This part anchors both the hinge and the latch of a clip-top glass jar, and sits in a groove round the neck, 89.6 mm in diameter at its root and 94.6 mm at its lips. Measured from the groove's middle on the neck's axis, the lid's two hooks (3.3 mm inside, 2.3 mm wire) turn on a line 56.3 mm behind and 3 mm up, 11.2 mm either side of centre, and must not wander sideways; the lever's 2.3 mm pins turn on a line 55.1 mm in front and 6 mm up, reaching inward from arms 13 mm either side of centre. Both pull upward, with up to 150 N at the hinge and 192 N at the latch, on glass that varies by 1%, through washing and boiling; a separate tie will hold it closed at the back, and 500,000 are needed a year.

The glass varies, so the anchor has to be springy, and I make it from one length of 2.3 mm spring-hard 301 stainless on a CNC wire former. The band follows the groove and is open only at the back, where it can be spread over the neck. There each leg, 14.5 mm from centre, ends in a pin turned inward. The legs stand outside the lid's hooks and keep them from wandering.

In front each leg curls through 225° into an eye, 4.3 mm inside, that closes back towards its own leg, so the lever's pin can't escape. The legs lean inward by 10°, which brings the eyes inside the lever's arms. A bridge joins the eyes, 1.4 mm clear of the glass as formed and 1 mm when the clamp is shut.

The latch pulls 10.5 mm out from the band: 96 × 10.5 / 1.19 = 850 MPa, against a yield near 1,400 MPa. The tightest bends have a 3.3 mm centre-line radius, about one wire diameter inside.

The program draws the wire as it is formed, not as the shut clamp holds it, since a wire formed to the shut shape would hardly pull on the lid. The bends where the legs start to rise are therefore flatter: by 12° at the hinge, 7.4° instead of 19.4°, and by 13.5° at the latch, 0.5° instead of 14°. This leaves the hinge pins 1.8 mm and the eyes 1.7 mm lower than they sit in use. Shutting the clamp takes that up by twisting the band.

The part in CadQuery (millimetres):

```python
"""Neck wire, as formed; the shut clamp pulls its legs up."""

import cadquery as cq
from math import asin, atan2, cos, hypot, pi, radians, sin, tan

NECK_R = 44.8
WIRE, END_CHAMFER = 2.3, 0.3
BEND = 3.3  # centre-line radius of eyes, coils and corners
PLAY = 0.02  # the band is drawn so far into the glass, as it sits tight
RUN, ROOT_R = 5, 4.5  # from the end of a band's arc to the corner of its leg, and that corner's radius
LEVEL, FLEX_R = 3.9, 5  # each leg leaves its band level, then bends the way that the clamp pulls it
FLEX, EYE_FLEX = 12, 13.5  # at the hinge and the latch, these bends are formed so many degrees flatter than the rises below, which are those of the shut clamp
NECK_BAND_R = NECK_R + WIRE / 2 - PLAY  # drawn tight by the tie link
HINGE_X, HINGE_Y, HINGE_RISE, HINGE_PIN = -56.3, 14.5, 3, 8.5
EYE_Y, EYE_LEG, EYE_RISE, EYE_TOE = 12, 7.8, 14, 10
EYE_WRAP, EYE_BACK = 225, 5.7  # each eye closes onto its leg, and the bridge runs across from there


def band(radius, hinge_y, latch_y, toe=0):
    """The corners of half a band with its two level legs, from the hinge side to the latch side."""
    reach, lead = hypot(radius, RUN), atan2(RUN, radius)
    first, last = pi - asin(hinge_y / reach), asin(latch_y / reach)
    apex = radius / cos((first - last) / 2 - lead)
    corners = [cq.Vector(r * cos(a), r * sin(a), 0) for r, a in ((reach, first), (apex, (first + last) / 2), (reach, last))]
    return [corners[0] - cq.Vector(LEVEL, 0, 0), *corners, corners[-1] + way(90, -toe) * LEVEL]


def way(angle, splay=0):
    """A direction, turned toward +x from straight down by angle, and leaning to +y by splay."""
    a, s = radians(angle), radians(splay)
    return cq.Vector(sin(a) * cos(s), sin(s), -cos(a) * cos(s))


def curl(start, heading, toward, wrap, radius=BEND):
    """An eye that leaves start along heading and curls toward one side."""
    centre = start + toward * radius
    middle, end = (
        centre + (heading * sin(a) - toward * cos(a)) * radius for a in (radians(wrap / 2), radians(wrap))
    )
    return cq.Edge.makeThreePointArc(start, middle, end)


def across(point):
    """Where a wire from this point crosses the middle plane."""
    return cq.Vector(point.x, 0, point.z)


def rounded(points, radii):
    """The edges of a polyline in space, with a radius for each of its inner corners."""
    edges, start = [], points[0]
    for before, corner, after, radius in zip(points, points[1:], points[2:], radii):
        back, on = (before - corner).normalized(), (after - corner).normalized()
        inward, half_angle = (back + on).normalized(), back.getAngle(on) / 2
        setback = radius / tan(half_angle)
        first, last = corner + back * setback, corner + on * setback
        middle = corner + inward * (radius / sin(half_angle) - radius)
        edges += [cq.Edge.makeLine(start, first), cq.Edge.makeThreePointArc(first, middle, last)]
        start = last
    return edges + [cq.Edge.makeLine(start, points[-1])]


NECK_BAND = band(NECK_BAND_R, HINGE_Y, EYE_Y, EYE_TOE)
LEG_SLOPE = atan2(HINGE_RISE, NECK_BAND[0].x - HINGE_X) - radians(FLEX)  # as formed, like all that follows
PIN = NECK_BAND[0] + cq.Vector(-cos(LEG_SLOPE), 0, sin(LEG_SLOPE)) * hypot(NECK_BAND[0].x - HINGE_X, HINGE_RISE)
EYE_SLOPE = EYE_RISE - EYE_FLEX
EYE_WAY = way(90 + EYE_SLOPE, -EYE_TOE)
EYE = curl(NECK_BAND[-1] + EYE_WAY * EYE_LEG, EYE_WAY, way(180 + EYE_SLOPE), EYE_WRAP)


def whole(half):
    """The centre line of a symmetric wire, from its half on the +y side."""
    return cq.Wire.assembleEdges(half + [e.mirror("XZ") for e in half])


def neck_wire_path():
    """Hinge pin, leg, band, teardrop eye and bridge."""
    bridge = EYE.endPoint() + EYE.tangentAt(1) * EYE_BACK
    half = rounded(
        [PIN - cq.Vector(0, HINGE_PIN, 0), PIN, *NECK_BAND, EYE.startPoint()],
        [BEND, FLEX_R, ROOT_R, NECK_BAND_R, ROOT_R, FLEX_R],
    )
    half.append(EYE)
    half += rounded([EYE.endPoint(), bridge, across(bridge)], [BEND])
    return whole(half)


path = neck_wire_path()

result = (
    cq.Workplane("ZX", origin=(PIN.x, PIN.y - HINGE_PIN, PIN.z))
    .circle(WIRE / 2)
    .sweep(path, transition="transformed", clean=False)
    .faces("%PLANE")
    .edges()
    .chamfer(END_CHAMFER)
)
```
